- Closes the cable room on a welding robot's turning waist; fitters open it to reach cable clips.
- Datum: the waist's axis; x forward, y to the left, seen from above.
- Seat: a level face with a 1 mm rubber gasket. Corners, with radius: (−135, −219), (−62, −219), (−84, −140, R60), (−78, 140, R14), (−136, 138, R40), (−209, 68, R100), (−225, 0, R90), (−202, −62, R100), (−137, −126, R50).
- M5 threads: (−118, −200), (−100, −136), (−89, −20), (−89, 124), (−170, 82), (−212, 0), (−170, −80).
- An upright cover with its gasket stands 4 mm out from y = −219, its top edge just under the lid's gasket.
- A welding lead's clip, with an M5 nut, hangs below at (−165, −25).
- A rating plate, 45 x 80 mm, is glued on top.
- Spatter, dust, IP54; hands touch the edges. 1,000 yearly.

Seven screws hold the lid round its rim, and it carries only a clip and its share of a cable. A flat 2 mm sheet of DC01 does that. Laser cutting gives the curved outline without a tool, and black paint protects it.

The outline follows the cast seat, except at the low-y end. There it runs on to y = −223, so that it covers the part of the upright cover's top edge that lies below it.

Eight 5.5 mm holes are cut: seven for the rim's screws, and one for the clip, whose screw comes from above into the clip's own nut. The lid therefore needs no thread. It stays flat and unribbed, which leaves room for the rating plate. Both faces get a 0.3 mm chamfer along the edges, since fitters handle it whenever they open the room. The model draws these edges square, so the drawing must call for the chamfer.

The model, in CadQuery:

```python
"""Waist lid."""

import cadquery as cq

CLEAR = {3: 3.4, 4: 4.5, 5: 5.5, 6: 6.6, 8: 9, 10: 11, 14: 15}  # ISO 273

CABLE_BOX_Y = -219


def lid_outline(past):
    """It reaches so far past the cable box's face."""
    y = CABLE_BOX_Y - past
    return [(-135, y, 0), (-62, y, 0), (-84, -140, 60), (-78, 140, 14), (-136, 138, 40), (-209, 68, 100), (-225, 0, 90), (-202, -62, 100), (-137, -126, 50)]


GASKET = 1  # its screws squeeze it by a fifth; it is drawn as cut
BOX_COVER_T = 3

LID_T = 2
LID_HOLES = [(-118, -200), (-100, -136), (-89, -20), (-89, 124), (-170, 82), (-212, 0), (-170, -80)]
LID_CLIP = (-165, -25)

corners = lid_outline(GASKET + BOX_COVER_T)

plate = cq.Workplane("XY").polyline([(u, v) for u, v, _ in corners]).close().extrude(LID_T)
for u, v, radius in corners:
    if radius:
        plate = plate.edges(cq.selectors.NearestToPointSelector((u, v, LID_T / 2))).fillet(radius)

holes = cq.Workplane("XY").pushPoints([*LID_HOLES, LID_CLIP]).circle(CLEAR[5] / 2).extrude(LID_T)

result = plate.cut(holes)
```
